On the roof of a driverless sweeper, a housing must carry a 1 kg lidar and cover a display. Take as datum the roof's surface on the centre line at the housing's front edge; from there the roof rises 10.6° rearward. The lidar sits level, 214 mm above the datum and 82 mm behind it, on a foot 112 mm across with four M5 threads on an 80 mm circle, and its plug points down. The display, 272 × 140 mm, stands on its own bracket with its middle 119 mm above the datum and its face 10 mm behind it. Separate flat plates will close front and back. The roof offers 460 mm of width and, behind the datum, 170 mm of length before its slope changes, and can take threaded inserts anywhere in that area. It stands in rain, must come off for service, and 150 are needed a year.

One folded sheet can be the lidar's seat, both side walls and the feet, so I cut it by laser from 1.5 mm DC01 and make six bends. That needs no tooling at 150 a year, and leaves only the two end plates to weld. Bare DC01 rusts in rain, so the housing is painted after welding.

The top is level, 298 mm wide and 164 mm deep. It has four 5.5 mm holes for the lidar and a 48 mm hole for its plug. Short bevels lead to side walls that lean outward, to 394 mm apart at the front of the foot. Beside the display's upper corners this still leaves about 29 mm on each side.

The housing is 214 mm high in front and about 183 mm at the back, because the feet follow the roof's slope. Each foot turns outward by 22 mm in front and 27 mm at the back, and takes two M5 screws. They are reached from outside, but the lidar's plug is not: it sits inside the housing. Its lead needs 200 mm of slack under the seat, so that the tower can be raised over the display and unplugged from below before it is taken away.

CAD program (OpenSCAD, mm):

```openscad
// Tower. The brief's datum is at (0, 20, 1207.9); +y points rearward and +z up.

$fn = 96;
eps = 0.01;

CLEAR_5 = 5.5;  // clearance hole
SKIN = 1.5;
ROOF_ANGLE = 10.6;
ROOF_SLOPE = tan(ROOF_ANGLE);
TOWER_Y = [20, 184];
TOWER_BASE = 197;
TOWER_KNEE = [166, 1400];
TOWER_TOP = [149, 1422];
TOWER_FOOT = 22;
LIDAR_Y = 102;
LIDAR_PCD = 80;

function roof_z(y) = 1122 + (y + 431) * ROOF_SLOPE;
function above_roof(y, w) = roof_z(y) + w / cos(ROOF_ANGLE);
function arc(c, r, from, to, steps = 24) =
    [for (k = [0:steps]) let (a = from + (to - from) * k / steps) c + r * [cos(a), sin(a)]];

// The foot's top face lies two skins above the roof sheet's inside.
depth = TOWER_Y[1] - TOWER_Y[0];
base_z = above_roof(TOWER_Y[0], 2 * SKIN);
base = [TOWER_BASE, base_z];
rise = depth * ROOF_SLOPE;
lean = atan((TOWER_BASE - TOWER_KNEE[0]) / (TOWER_KNEE[1] - base_z));
drift = rise * tan(lean);  // how far the side's lower edge comes inward toward the rear

// The bend between side and foot
foot_depth = depth / cos(ROOF_ANGLE);
yaw = atan(drift / foot_depth);
bend_length = norm([drift, foot_depth]);
side_angle = 90 + asin(sin(lean) * cos(ROOF_ANGLE));  // from the foot to the side, across the bend
setback = SKIN * tan((180 - side_angle) / 2);
bend_start = setback * norm([drift, rise]) / depth;
bend_end = bend_length - setback * tan(yaw);

module both_sides() {
    for (s = [0, 1]) mirror([s, 0, 0]) children();
}

// The foot's plane, from the front end of the side's lower edge
module on_foot() {
    translate([TOWER_BASE, TOWER_Y[0], base_z]) rotate([ROOF_ANGLE, 0, 0]) children();
}

// x points out along the foot, y up from it and z forward along the bend
module across_bend() {
    on_foot() rotate([90, 0, yaw]) children();
}

module outside() {
    low = base + (base - TOWER_KNEE) * 0.1;
    offset(r = 2 * SKIN) offset(delta = -2 * SKIN)
        polygon([
            low, TOWER_KNEE, TOWER_TOP,
            [-TOWER_TOP[0], TOWER_TOP[1]], [-TOWER_KNEE[0], TOWER_KNEE[1]], [-low[0], low[1]]
        ]);
}

module hood() {
    difference() {
        translate([0, TOWER_Y[1], 0]) rotate([90, 0, 0]) linear_extrude(depth)
            difference() {
                outside();
                offset(delta = -SKIN) outside();
                translate([-300, base_z - 100]) square([600, 100]);
            }
        // the sides end where their lower bends begin
        both_sides() across_bend() rotate(side_angle)
            translate([setback - 60, -1, -bend_length - 10])
                cube([60, SKIN + 2, bend_length + 20]);
    }
}

module bend() {
    centre = [setback, SKIN];
    side = [cos(side_angle), sin(side_angle)];
    outer = arc(centre, 2 * SKIN, side_angle + 90, 270);
    inner = arc(centre, SKIN, 270, side_angle + 90);
    across_bend() translate([0, 0, -bend_end]) linear_extrude(bend_end - bend_start)
        polygon(concat(
            outer,
            [[setback + eps, -SKIN], [setback + eps, 0]],
            inner,
            [inner[len(inner) - 1] + eps * side, outer[0] + eps * side]
        ));
}

module foot() {
    edge = setback / cos(yaw);
    on_foot() translate([0, 0, -SKIN]) linear_extrude(SKIN)
        polygon([[edge, 0], [TOWER_FOOT, 0], [TOWER_FOOT, foot_depth], [edge - drift, foot_depth]]);
}

difference() {
    union() {
        hood();
        both_sides() {
            bend();
            foot();
        }
    }
    // tower screws
    both_sides() for (y = [TOWER_Y[0] + 25, TOWER_Y[1] - 20])
        translate([TOWER_BASE + 12, y, above_roof(y, SKIN)]) rotate([ROOF_ANGLE, 0, 0])
            cylinder(d = CLEAR_5, h = 6, center = true);
    translate([0, LIDAR_Y, TOWER_TOP[1]]) {
        for (k = [0:3]) rotate(45 + 90 * k) translate([LIDAR_PCD / 2, 0, 0])
            cylinder(d = CLEAR_5, h = 16, center = true);
        cylinder(d = 48, h = 16, center = true);  // the lidar's plug
    }
}
```
